- Covers the steel core of a robotic hand's two-axis wrist and anchors the tendons that tilt it sideways.
- Datum: the crossing of the axes. The core is 36 x 30 x 8 mm with 14 mm corner radii, centred there; its middle field, 21 x 13.5 mm, must stay open for other tendons.
- 5 mm pins leave the core along X and Y. Neighbouring faces stand at x ±20.5 and y ±20.5.
- Two sideways tendons (0.5 mm, knot 2 mm) end at x 17.8, y 9 and at the opposite point. They come from below, 26° outward, and swing by ±15°. Pull 70 N, peak 111 N.
- Four strands of the bending tendons pass upward at x ±3.9, y ±17.8 and change angle as the wrist moves: they lean up to 42° from the ring's Z axis above it and 33° below.
- The underside lands on stops at x ±7 to ±13, y ±16 to ±20.
- Yearly need: five.

The steel core takes the thrust, so this piece only guides and anchors tendons and can be printed resin. It goes on its top face in the printer, which keeps the core's seat free of supports.

The ring is 40.6 mm across its flats, 0.2 mm clear of each neighbour. It drops over the core like a lid: the seat is open below and 1 mm of resin lies on top.

Each sideways tendon is knotted in a pocket at the top. It passes a throat of 0.8 x 1 mm, too narrow for the knot, and leaves over a round bed that gives it a 5 mm bend radius. As the ring tilts, the tendon rolls on that bed and isn't kinked at a hole's edge.

The bending strands run through four holes, 1.2 mm at the waist. The waist is straight for 2.8 mm, and beyond it the walls curve away on a 5 mm radius. They lean 46° at the top face and 35° at the underside, more than the strands do. With a 1 mm waist and an 8 mm radius the walls would end too soon: they would lean only 34° and 28°, and at the ends of the wrist's travel the strands would bend a further 8° and 5° over an edge and chafe there. 0.4 mm of resin is left between the mouths and the ring's flats. The flat underside meets the stops.

The part in CadQuery (millimetres):

```python
"""Wrist ring. Lies over the core. The sideways tendons are knotted in it and leave over round beds;
the bending tendons pass it on both sides of the trunnions."""

import math

import cadquery as cq

GAP = 0.2
TENDON_D = 0.5
KNOT_D = 2.2
TENDON_R = 5  # bend radius of a sideways tendon's middle on its bed
THROAT_W = 1
RING_D, RING_FLATS, RING_Z = 45, 40.6, (-4.3, 5)
CORE_L = 36
CORE_W = 30
CORE_H = 8
CORE_R = 14
CORE_POCKET = (21, 13.5, 3.5)
PIVOT_D = 5
WRIST_PIN_X = 12.8
TRUNNION_Y = 8.9
BEND_HOLE = (3.9, 17.8)
BEND_HOLE_R, BEND_WAIST_L = 5, 2.8  # the walls lean 46° at the top face and 35° at the underside, more than the strands do
SWAY_X = 17.8
SWAY_Y = 9
SWAY_BED, SWAY_THROAT = (0.5, RING_Z[1] - 1), 0.8  # foot and top of the round bed under a sideways tendon's knot, and the gap at its top
HALVES = (0, 180)  # the ring is the same after half a turn


def centred(length, width, z0, z1, radius=0):
    """A block centred on Z, with its upright edges rounded if a radius is given."""
    block = cq.Workplane("XY", origin=(0, 0, z0)).rect(length, width).extrude(z1 - z0)
    return block.edges("|Z").fillet(radius) if radius else block


def bore(d, z0, z1, lead=0.3):
    """A hole along Z with a lead-in at both mouths."""
    r = d / 2
    return (
        cq.Workplane("XZ")
        .polyline([(0, z0), (r + lead, z0), (r, z0 + lead), (r, z1 - lead), (r + lead, z1), (0, z1)])
        .close()
        .revolve(360, (0, 0), (0, 1))
    )


def hourglass(d, radius, land, reach):
    """A hole along Z whose wall curves away above and below its land, for a tendon that slides round the mouth."""
    middle = d / 2 + radius
    angle = math.asin((reach - land / 2) / radius)
    mouth = middle - radius * math.cos(angle)
    x, z = middle - radius * math.cos(angle / 2), land / 2 + radius * math.sin(angle / 2)
    return (
        cq.Workplane("XZ")
        .moveTo(0, -reach)
        .lineTo(mouth, -reach)
        .threePointArc((x, -z), (d / 2, -land / 2))
        .lineTo(d / 2, land / 2)
        .threePointArc((x, z), (mouth, reach))
        .lineTo(0, reach)
        .close()
        .revolve(360, (0, 0), (0, 1))
    )


PIVOTS = [(axis, turn, end) for axis, end in (((1, 0, 0), TRUNNION_Y), ((0, 1, 0), WRIST_PIN_X)) for turn in (90, -90)]  # Z outward, and the pin's inner end

(low, high), (foot, seat) = RING_Z, SWAY_BED
back, centre = SWAY_X + TENDON_D / 2 - SWAY_THROAT, SWAY_X + TENDON_R

piece = (
    cq.Workplane("XY", origin=(0, 0, low))
    .circle(RING_D / 2)
    .extrude(high - low)
    .edges("%CIRCLE")
    .chamfer(0.8)
    .intersect(centred(RING_FLATS, RING_FLATS, low, high))
    .cut(centred(CORE_L + GAP, CORE_W + GAP, low, CORE_H / 2, CORE_R))
    .cut(centred(CORE_POCKET[0], CORE_POCKET[1], 0, high, CORE_POCKET[2]))
)

for axis, turn, end in PIVOTS:
    piece = piece.cut(bore(PIVOT_D + GAP, end, RING_FLATS / 2).rotate((0, 0, 0), axis, turn))

bend_hole = hourglass(THROAT_W + GAP, BEND_HOLE_R, BEND_WAIST_L, high + GAP)
for x in (-BEND_HOLE[0], BEND_HOLE[0]):
    for y in (-BEND_HOLE[1], BEND_HOLE[1]):
        piece = piece.cut(bend_hole.translate((x, y, 0)))

relief = (
    cq.Workplane("XY", origin=(0, SWAY_Y, low))
    .moveTo((back + RING_D) / 2, 0)
    .rect(RING_D - back, 2 * 1.2)
    .extrude(foot - low)
)
bed_r = TENDON_R - TENDON_D / 2
bed_angle = math.asin((seat - foot) / bed_r)
way = (
    cq.Workplane("XZ", origin=(0, SWAY_Y, 0))
    .moveTo(back, foot)
    .lineTo(centre - bed_r * math.cos(bed_angle), foot)
    .threePointArc(
        (centre - bed_r * math.cos(bed_angle / 2), seat - bed_r * math.sin(bed_angle / 2)),
        (centre - bed_r, seat),
    )
    .lineTo(back, seat)
    .close()
    .extrude(THROAT_W / 2, both=True)
)
knot = cq.Workplane("XY", origin=(SWAY_X, SWAY_Y, seat)).circle(KNOT_D / 2).extrude(high - seat)  # the knot's seat
for half in HALVES:
    for tool in (relief, way, knot):
        piece = piece.cut(tool.rotate((0, 0, 0), (0, 0, 1), half))

result = piece
```
